Two guide shafts, 16 mm thick and 88 mm apart, stand on a robot's bottom plate and need a tie across their tops. The same piece must be the upper seat of the 24 mm coil springs round them.

Datum: the plate's top, midway between the shafts, with y along their row. The shafts end at z = 132 with M6 threads. Their spacing is set by the carriage that slides on them, so their tops must be able to settle before they are tightened. The carriage reaches y = ±62 and moves 15 mm up and down. M4 threads wait in the plate at x = ±12, y = ±84.

Frame posts begin at y = ±100. The tyre's inner face is 26.5 mm outboard of the shafts.

Each spring pushes up with 85 N at most. The wheel's offset load tips the pair of shafts inward with 10 N m. Dry interior; 120 a year.

The tie has to stand over a moving carriage, so I make it a hat: two feet, two webs and a top, laser cut from 3 mm S235, folded and zinc plated.

Inside it is 130 mm wide, which leaves 3 mm on each side of the carriage, and 132 mm high, so the top lies on the shafts' ends and on the springs. The M6 screws pass 6.6 mm holes. That play lets the shafts stay where the carriage has put them.

The strip is 46 mm wide and keeps 3.5 mm from the tyre. This width lies in the direction of the tipping load. Taken as a 76 N pull at the top, 10 N m puts 5 N m into each web at its foot. A modulus of 3 x 46²/6 = 1,058 mm³ makes that 5 MPa.

The feet end at y = ±96, 4 mm short of the posts, with 4.5 mm holes well clear of the bends.

The model, in FreeCAD:

```python
"""Bridge. Takes the springs, and holds the shafts' upper ends where the carrier has put them"""

import math

import FreeCAD as App
import Part
from FreeCAD import Vector

CLEARANCE = {3: 3.4, 4: 4.5, 5: 5.5, 6: 6.6, 8: 9}
GUIDE_Y = 44
SHAFT_L = 132
BRIDGE_T, BRIDGE_W, BRIDGE_HALF, BRIDGE_FOOT, BRIDGE_SCREWS = 3, 46, 65, 96, (12, 84)
X, Z = Vector(1, 0, 0), Vector(0, 0, 1)


def four(x, y, *rest):
    return [(x, y, *rest), (-x, y, *rest), (x, -y, *rest), (-x, -y, *rest)]


def span(size):
    return -size / 2, size / 2


def bores(shape, d, starts, way, depth):
    return shape.cut([Part.makeCylinder(d / 2, depth, Vector(*p), way) for p in starts])


def rounded(corners):
    """A face from (point, radius) corners; those with a radius are square."""
    first = here = corners[0][0]
    edges = []
    for (before, _), (p, r), (after, _) in zip(corners, corners[1:], corners[2:] + corners[:1]):
        a, b = (p - before).normalize(), (after - p).normalize()
        start = p - a * r
        edges.append(Part.LineSegment(here, start).toShape())
        here = start
        if r:
            here = p + b * r
            middle = p + (b - a) * (r * (1 - math.sqrt(0.5)))
            edges.append(Part.Arc(start, middle, here).toShape())
    edges.append(Part.LineSegment(here, first).toShape())
    return Part.Face(Part.Wire(edges))


def bent(points, t):
    """The section of a strip with square bends: one face runs through the points, the metal lies to its left, the inside radius is t."""
    line = [Vector(-BRIDGE_W / 2, y, z) for y, z in points]
    ways = [(b - a).normalize() for a, b in zip(line, line[1:])]
    lefts = [X.cross(way) for way in ways]
    near, far = [(line[0], 0)], [(line[0] + lefts[0] * t, 0)]
    for p, a, b, m, n in zip(line[1:], ways, ways[1:], lefts, lefts[1:]):
        inner_far = a.cross(b).x > 0
        near.append((p, 2 * t if inner_far else t))
        far.append((p + (m + n) * t, t if inner_far else 2 * t))
    near.append((line[-1], 0))
    far.append((line[-1] + lefts[-1] * t, 0))
    return rounded(near + far[::-1])


side = [(BRIDGE_HALF, SHAFT_L), (BRIDGE_HALF, 0), (BRIDGE_FOOT, 0)]
bridge = bent([(-y, z) for y, z in reversed(side)] + side, BRIDGE_T).extrude(X * BRIDGE_W)
bridge = bores(bridge, CLEARANCE[6], [(0, y, SHAFT_L) for y in span(2 * GUIDE_Y)], Z, BRIDGE_T)
bridge = bores(bridge, CLEARANCE[4], four(*BRIDGE_SCREWS, 0), Z, BRIDGE_T)

result = bridge
Part.show(result)
```
